We need 300 nipples a year to bring clean, dry air of 2 to 5 bar from an upright 6.35 x 4 mm PFA tube into the plastic valve block of a metal-free acid pump, holding the flow to about 180 L/min of free air at 5 bar so that one bellows empties before the other is at full pressure. Measured from the block's top face, the G1/4 port is tapped 14.1 mm deep and starts with a 14.2 mm bore, 4.5 mm deep and 15.2 mm wide at its mouth, for an 11 x 2 mm O-ring; the tube's flared end is clamped by a 1/2-20 UNF nut with 10.5 mm of thread and a 45° cone that narrows to a 6.65 mm hole 17.5 mm above the nut's foot. A round plug of 31 mm, 6 mm high, stands 25.3 mm away between axes, and acid and ammonia fumes surround the pump.

The nipple has to seal, hold a flared tube and throttle the air. I turn it from PVDF bar, which resists the fumes and is stiffer than PTFE.

The port thread ends in a 3 mm wide relief of 10.96 mm diameter, which is also the O-ring's groove. In the 14.2 mm bore the ring has 1.62 mm of room, a 19 % squeeze that needs no screw tension. Air pushes on that bore with 158 mm² × 0.5 MPa = 79 N; even all of it on the relief's 82 mm² gives only 1 MPa.

An 18 mm flange covers the port's mouth. The plug is 9.8 mm from the axis, so a spanner can't swing. A 13 mm hexagon above the flange takes a slim socket instead.

The 6.35 mm nose widens the tube to 8.7 mm, too big for the nut's hole. The bore is 4 mm like the tube's, except for a choke 2 mm wide and 3 mm long at the port end: 3.14 mm² × 0.16 L/s per mm² and bar × 6 bar absolute = 3 L/s, or 180 L/min.

The model, in CadQuery:

```python
"""Supply nipple."""

from math import copysign, cos, pi
import cadquery as cq

EDGE = 0.5
G14 = (13.16, 1.337)  # diameter, pitch
AIR_STUD = 12
BACKUP_D, BACKUP_L = 14, 1.5  # a land behind the ring
AIR_OD, AIR_BORE = 6.35, 4
AIR_THREAD = (12.7, 1.27)  # diameter, pitch
AIR_THREAD_L, AIR_NOSE_L = 10, 7.5
NOSE_LAND = 0.3
NECK_W = 4.5
CHOKE_D, CHOKE_L = 2, 3  # in the supply: one bellows empties before the other is at full pressure
COLLAR_D = 18
SHORT_COLLAR = 4
HEX_AF, HEX_Z = 13, 1.5  # a short collar takes a socket, as no spanner can swing beside it


def relief(thread):
    """Width and depth of the groove in which an outside thread ends."""
    d, pitch = thread
    return min(round(2 * pitch), NECK_W), round(0.8 * pitch, 1)


def stud(thread, tip, shoulder=0):
    """Outline (radius, z) of an outside thread, from its chamfered tip to its relief."""
    (width, depth), r, way = relief(thread), thread[0] / 2, 1 if shoulder > tip else -1
    neck = shoulder - way * width
    return [(r - depth, tip), (r, tip + way * depth), (r, neck), (r - depth, neck), (r - depth, shoulder)]


def drum(d, z0, z1, edge=EDGE):
    """Outline of a cylinder whose edge at z1 is broken."""
    return [(d / 2, z0), (d / 2, z1 - copysign(edge, z1 - z0)), (d / 2 - edge, z1)]


def nose(z):
    """Outline of a flare fitting's thread and nose, on a collar that ends at z."""
    root, r, tip = z + AIR_THREAD_L, AIR_OD / 2, AIR_BORE / 2 + NOSE_LAND
    cone = root + AIR_NOSE_L
    return stud(AIR_THREAD, root, z)[::-1] + [(r, root), (r, cone), (tip, cone + r - tip)]


PORT_STUD = [*stud(G14, -AIR_STUD, -BACKUP_L), (BACKUP_D / 2, -BACKUP_L), (BACKUP_D / 2, 0)]


def nipple_outline(collar):
    return PORT_STUD + drum(COLLAR_D, 0, collar) + nose(collar)


outline = nipple_outline(SHORT_COLLAR)
choke_end = CHOKE_L - AIR_STUD
bore = [
    (AIR_BORE / 2, outline[-1][1]),
    (AIR_BORE / 2, choke_end),
    (CHOKE_D / 2, choke_end),
    (CHOKE_D / 2, -AIR_STUD),
]

hex_cutter = (
    cq.Workplane("XY")
    .workplane(offset=HEX_Z)
    .circle(COLLAR_D / 2)
    .polygon(6, HEX_AF / cos(pi / 6))
    .extrude(SHORT_COLLAR)
)

result = (
    cq.Workplane("XZ")
    .polyline(outline + bore)
    .close()
    .revolve(360, (0, 0, 0), (0, 1, 0))
    .cut(hex_cutter)
)
```
